Two joints of a robot arm each need a shaft that carries the motor's rotor and drives the reducer's cam at 3,030 rpm, with 1.4 N m and 110 N of thrust, round a 16 mm cable tube; 1,600 a year. From the cam face, it meets the cam's 29 mm centring bore (1.5 mm deep, four M3 screws on a 23 mm circle), a 30 mm seal at 18.5–22.5 mm, a floating 30x42x7 bearing at 26–33 mm, fitted over the cam end, and the rotor (bore 40) at 37–55 mm. Then come a 25x37x7 bearing at 60.2–67.2 mm locating the shaft both ways, a 24 mm brake hub with a 2x2x6 key centred at 74 mm, a 24 mm encoder ring with a set screw at 84.2 mm that stops on the shaft's end at 85.5 mm, and inside that end the tube's 15x21x4 bearing from 78.5 mm.

Bearings, seal and key all want a hard, accurate surface on a thin hollow shaft, so I turn it from tempered 42CrMo4, harden the seal track and grind the seats. The track is 29.9 mm, 0.1 mm under the front bearing's bore, so the bearing passes without marking it. More room would cost the seal its grip: a 30 mm seal wants an h11 shaft, 29.87 to 30 mm, and a 29.8 mm track would be 0.07 mm too thin, so that the lip presses too lightly on it.

The bore is 17 mm at the nose, 0.5 mm clear of the tube all round. That leaves 1.5 mm of steel on both sides of the M3 threads. Behind them it opens to 19.5 mm to save weight, then to 21 mm for the tube's bearing, with a circlip groove.

A 42 mm collar stops the rotor, which slides on from the rear. The rear bearing sits between a 28 mm shoulder and a snap ring groove 0.4 mm deep. The thinnest place is under the keyway, 10.8 − 9.75 = 1.05 mm. A flat 0.15 mm deep takes the encoder ring's set screw, so its burr cannot jam the ring.

The part in build123d (millimetres):

```python
"""Large motor shaft. Its z runs from the cam end to the rear; the cam face, from which the brief measures, is at z = -67.5."""

import math
from build123d import *

LEAD = (chamfer, 0.5)  # lead-in of bores, pilots and shaft ends
EASE = (chamfer, 0.3)
SLIP = 0.04  # off a pilot or shaft
CLOSE = 0.01  # off one that centres the cam or an encoder ring, H6/h5
TIGHT = 0.02  # on a pressed pin or pilot; half of it on a bearing seat, k5
BAND_T = 1.5
SEAM_GAP = 0.5
TURNING_GAP = 2
LIP, LIP_PLAY = 3, 0.3  # centres the cap
CAP_WALL = 2
CAP_SCREW_INSET = 5.2
PILOT = 3  # of the output flange on the toothed ring, and of the adapter in the carrier
CAM_WEB, CAM_PILOT, CAM_SCREWS = 3, 1.5, 4
ADAPTER_T, CARRIER_WALL, WINDING_GAP = 4, 10.5, 1
SEAL_W = 4
SEAL_WALL = 1.5
TRACK_UNDER, TRACK_RAMP = 0.1, 1  # the seal's track is thinner than the front bearing, which passes it without touching, but within the seal's h11
ROTOR_OVERHANG = 2
RELIEF_W, RELIEF_DEPTH = 1.5, 0.2  # run-out of the wheel at the ground bearing seats
SHOULDER_T = 1.2
SNAP_GROOVE = 1.3
SNAP_DEPTH = 0.4
SNAP_LAND = 0.8
TAPPED = 7.5  # depth of the small blind threads
KEY, KEY_LEN, KEY_DEPTH, KEY_AT = 2, 6, 1.2, 4.5  # DIN 6885 A
CLIP_GROOVE = 1.1
STEADY_AT = 9
MOTOR_RING_SET = 14.7
SHAFT_END = 16
SET_FLAT = 0.15
SET_FLAT_W = 3


class Joint:
    """One size of joint. Its z runs along the axis toward the cap, from where the branch (along x) crosses it."""
    ring_pilot = PILOT

    def __init__(self):
        self.neck = self.barrel - 1  # branch and link ends
        self.collar = self.barrel - 2 * BAND_T
        self.room = self.barrel - 2 * self.wall
        self.lip = self.barrel - 2 * CAP_WALL - LIP_PLAY
        self.flange_face = -self.front - self.band / 2
        self.flange_back = -self.front + self.band / 2
        self.wear_seat = self.flange_back + SEAM_GAP
        self.nose = self.wear_seat + TURNING_GAP
        self.spline_face = self.flange_back - self.ring_pilot
        self.shaft_face = self.spline_face + 4 + CAM_WEB
        self.brim = self.spline_face + self.gear_len
        self.ring_face = self.brim - self.ring_len
        self.carrier_face = self.brim + ADAPTER_T
        self.seat = self.carrier_face + self.carrier_flange
        self.hub_end = self.carrier_face + self.front_bearing[2]
        self.washer_seat = self.carrier_face - self.washer_high
        self.seal_face = self.washer_seat - SEAL_WALL - SEAL_W
        self.stack_from = self.hub_end + WINDING_GAP + self.winding
        self.stack_to = self.stack_from + self.stack
        self.floor = self.stack_to + self.winding + WINDING_GAP
        self.deck = self.floor + CARRIER_WALL
        self.rear_from = self.floor + SHOULDER_T
        self.rear_to = self.rear_from + self.rear_bearing[2]
        self.cap_seat, self.cap_circle = self.rim + LIP, self.barrel - 2 * CAP_SCREW_INSET
        self.tube = self.steady[0]
        self.shaft_bore = self.tube + 2
        self.shaft_hollow, self.hollow_from = self.steady[1] - 1.5, self.shaft_face + TAPPED + 2
        self.motor_pilot = self.motor + 1
        self.shaft_nose = self.front_bearing[0] - 1
        self.shaft_tail = self.rear_bearing[0] - 1
        self.cam_seat = (self.shaft_nose - CLOSE, self.shaft_face, self.shaft_face + CAM_PILOT + 1)  # diameter, from, to
        self.seal_track = (self.front_bearing[0] - TRACK_UNDER, self.cam_seat[2] + 1.5, self.carrier_face - TRACK_RAMP)
        self.front_seat = (self.front_bearing[0] + TIGHT / 2, self.carrier_face, self.hub_end)
        self.rear_seat = (self.rear_bearing[0] + TIGHT / 2, self.rear_from, self.rear_to + SNAP_GROOVE + SNAP_LAND)
        self.brim_oring = self.brim_bore + 4
        self.spline_oring = self.output_circle - 6
        self.branch_seam = Pos(self.branch, 0, 0) * Rot(0, 90, 0)


class ArmJoint(Joint):
    """What J1, J2 and J3 share"""
    family = "Arm"
    front_bearing, rear_bearing, steady = (30, 42, 7), (25, 37, 7), (15, 21, 4)  # 6806, 6805, 6702
    clip_groove, clip_width = 21.5, 1.75
    washer, washer_high, washer_free, preload = (41.6, 35, 0.5), 2, 4, 75  # outside, bore, thickness; heights; N
    cam_circle, cam_screw = 23, 3
    brake, brake_circle, brake_watts = 52, 46, 7
    motor_ring, motor_track, motor_scale = 55, 42, ("iC-MU", 64)  # outside and inside of the tracks; sensor and pole pairs
    output_ring, output_scale = 33.5, ("iC-MU150", 32)
    pillar_circle, board = 62, 72


class LargeJoint(ArmJoint):
    """J1 and J2."""
    name = "Large"
    barrel, front, back, branch, band = 110, 77, 68, 64, 11  # front and branch end at the middle of their bands
    rim, blend = 57.5, 3
    wall, front_bore, branch_bore, socket, seam_screws, seam_screw = 4, 102, 95, 100, 10, 4
    gear, gear_len, ring_len, teeth, spline, brim_bore = 90, 29, 20.5, 51, 70, 70  # size 20
    gear_circle, gear_screws, output_circle, output_screws = 84, 12, 62, 16
    motor, motor_gap, rotor_bore, stack, winding, motor_rim = 70, 51, 40, 14, 5, 2
    carrier, carrier_flange, lead_radius, gear_screw_len, grommet = 78, 3.5, 31, 35, 3.5
    rated, peak, torque_constant, brake_piece = 52, 107, 0.15, "Arm brake"  # N m at the joint; N m/A at the motor


LARGE = LargeJoint()


def section(*corners):
    """Half section about z through corners (diameter, z); a third entry, (chamfer or fillet, size), breaks that corner."""
    with BuildSketch(Plane.XZ) as half:
        Polygon(*[(d / 2, z) for d, z, *_ in corners], align=None)
        for d, z, *edge in corners:
            for treat, size in edge:
                treat(half.vertices().sort_by_distance((d / 2, z))[0], size)
    return half.sketch


def ring_section(bore, outside, z0, z1):
    return section((bore, z0), (outside, z0), (outside, z1), (bore, z1))


def polar(radius, angle, z=0):
    return radius * math.cos(math.radians(angle)), radius * math.sin(math.radians(angle)), z


ABOVE = (Align.CENTER, Align.CENTER, Align.MIN)


def circle_of(diameter, count, z, start=0, facing=Location()):
    """Places on a bolt circle."""
    return [Pos(polar(diameter / 2, start + k * 360 / count, z)) * facing for k in range(count)]


def radial(diameter, angle=0, z=0):
    """A place on a round face, its z pointing outward."""
    return Rot(0, 0, angle) * Pos(diameter / 2, 0, z) * Rot(0, 90, 0)


def shaft_flat(j):
    return radial(j.shaft_tail - 2 * SET_FLAT, 0, j.deck + MOTOR_RING_SET)


def motor_shaft_section(j, stock=0):
    """With stock a side on the seats of the cam, the seal and the two bearings, as it is turned."""
    front, rear = j.front_bearing[0], j.rear_bearing[0]
    nose, track, front_seat, rear_seat = (seat[0] + 2 * stock for seat in (j.cam_seat, j.seal_track, j.front_seat, j.rear_seat))
    collar, seat, tail = j.rotor_bore + 2, j.rotor_bore - SLIP, j.shaft_tail - CLOSE
    rotor_from, rotor_to = j.stack_from - ROTOR_OVERHANG, j.stack_to + ROTOR_OVERHANG
    (_, track_from, track_to), rear_end = j.seal_track, j.rear_seat[2]
    steady, end = j.deck + STEADY_AT, j.deck + SHAFT_END
    return section((j.shaft_bore, j.shaft_face, EASE), (nose, j.shaft_face, (chamfer, EASE[1] + stock)), *[(nose, j.cam_seat[2])] * (not stock),
                   (j.cam_seat[0] + 0.3, j.cam_seat[2]), (track, track_from + 6 * stock),  # the seal's lead-in
                   (track, track_to), (front_seat, j.carrier_face),
                   (front_seat, j.hub_end), (front + 3, j.hub_end), (front + 3, rotor_from - 1.5), (collar, rotor_from - 1.5), (collar, rotor_from),
                   (seat, rotor_from), (seat, rotor_to + 0.5, LEAD), (rear + 3, rotor_to + 0.5), (rear + 3, j.rear_from), (rear_seat, j.rear_from),
                   (rear_seat, rear_end - 2 * stock), (tail, rear_end + 1), (tail, end, EASE), (j.steady[1], end, EASE), (j.steady[1], steady),
                   (j.shaft_hollow, steady), (j.shaft_hollow, j.hollow_from), (j.shaft_bore, j.hollow_from))


def shaft_grooves(j):
    """Root diameter and both ends of the reliefs at the bearings' shoulders, and of the snap ring's groove."""
    front, rear = j.front_bearing[0], j.rear_bearing[0]
    return ((front - 2 * RELIEF_DEPTH, j.hub_end - RELIEF_W, j.hub_end), (rear - 2 * RELIEF_DEPTH, j.rear_from, j.rear_from + RELIEF_W),
            (rear - 2 * SNAP_DEPTH, j.rear_to, j.rear_to + SNAP_GROOVE))


def bore_grooves(j):
    """The same of the relief at the tube bearing's shoulder, and of its circlip's groove."""
    return [(j.clip_groove, j.deck + z, j.deck + z + CLIP_GROOVE) for z in (STEADY_AT, STEADY_AT + j.steady[2])]


def key_place(j):
    return radial(j.shaft_tail - 2 * KEY_DEPTH, 0, j.deck + KEY_AT)


j = LARGE

with BuildPart() as part:
    revolve(motor_shaft_section(j), Axis.Z)
    for groove in bore_grooves(j):
        revolve(ring_section(0, *groove), Axis.Z, mode=Mode.SUBTRACT)
    for root, *ends in shaft_grooves(j):
        revolve(ring_section(root, root + 2, *ends), Axis.Z, mode=Mode.SUBTRACT)
    with Locations(*circle_of(j.cam_circle, CAM_SCREWS, j.shaft_face)):
        Hole(j.cam_screw / 2, TAPPED)
    with BuildSketch(key_place(j)):
        SlotOverall(KEY_LEN, KEY)
    extrude(amount=KEY, mode=Mode.SUBTRACT)
    with Locations(shaft_flat(j)):
        Box(SET_FLAT_W, j.shaft_tail, 1, align=ABOVE, mode=Mode.SUBTRACT)

result = part.part
```
